- This catch keeps a drone's wing from sliding off its joiner tubes.
- Datum: the axis of a steel pin on the wing.
- The pin is 6 in diameter with a groove 3.6 in diameter and 2.0 wide. Its tip is a cone that starts at 2.4 diameter.
- The catch sits in a slider's pocket, 1.5 deep and 12.2 wide, from 4.7 above to 7.7 below the axis.
- A spring holds the slider down. The cone, or a finger, lifts it, by 1.8 at most, and the full pin must then pass.
- A fixed face 0.2 outboard of the pocket's mouth backs the catch.
- Pull along the pin: about 70 N, the wing and boom at 3 g.
- Outdoors, with rain and grit; thousands of latchings.
- Needed: 400 a year, two per drone.

The catch rubs on a steel cone at every rigging and lives in the rain, so I choose stainless 304. It is flat, which makes laser cutting the whole job; tumbling then takes the burr off the edge that rides on the cone.

At 1.5 thick it fills the pocket and enters the 2.0 groove with 0.5 to spare. The outline is 12 x 12.2 with corners of 1.

The hole decides the function. It is a slot 6.8 wide and 7.4 high, whose top lies 1.9 above the axis at rest. That clears the groove's core by 0.1 and covers 1.1 of the pin's shoulder. The cone's tip, of radius 1.2, still gets under it. Lifted by 1.8, the slot is centred on the pin and leaves 0.4 at the sides. The shoulder bears on about 6 mm², so 70 N gives some 12 MPa. At least 2.1 of metal remains round the hole.

CAD program (CadQuery, mm):

```python
"""Latch plate."""

import cadquery as cq

PIN_GROOVE_D = 3.6
CATCH_THICK, CATCH_WIDTH, CATCH_Z, CATCH_HOLE = 1.5, 12, (-7.6, 4.6), (6.8, 7.4)

result = (
    cq.Workplane("XY")
    .center(0, sum(CATCH_Z) / 2)
    .rect(CATCH_WIDTH, CATCH_Z[1] - CATCH_Z[0])
    .extrude(CATCH_THICK)
    .edges("|Z")
    .fillet(1)
    .faces(">Z")
    .workplane(origin=(0, PIN_GROOVE_D / 2 + 0.1 - CATCH_HOLE[1] / 2, 0))
    .slot2D(CATCH_HOLE[1], CATCH_HOLE[0], 90)
    .cutThruAll()
)
```
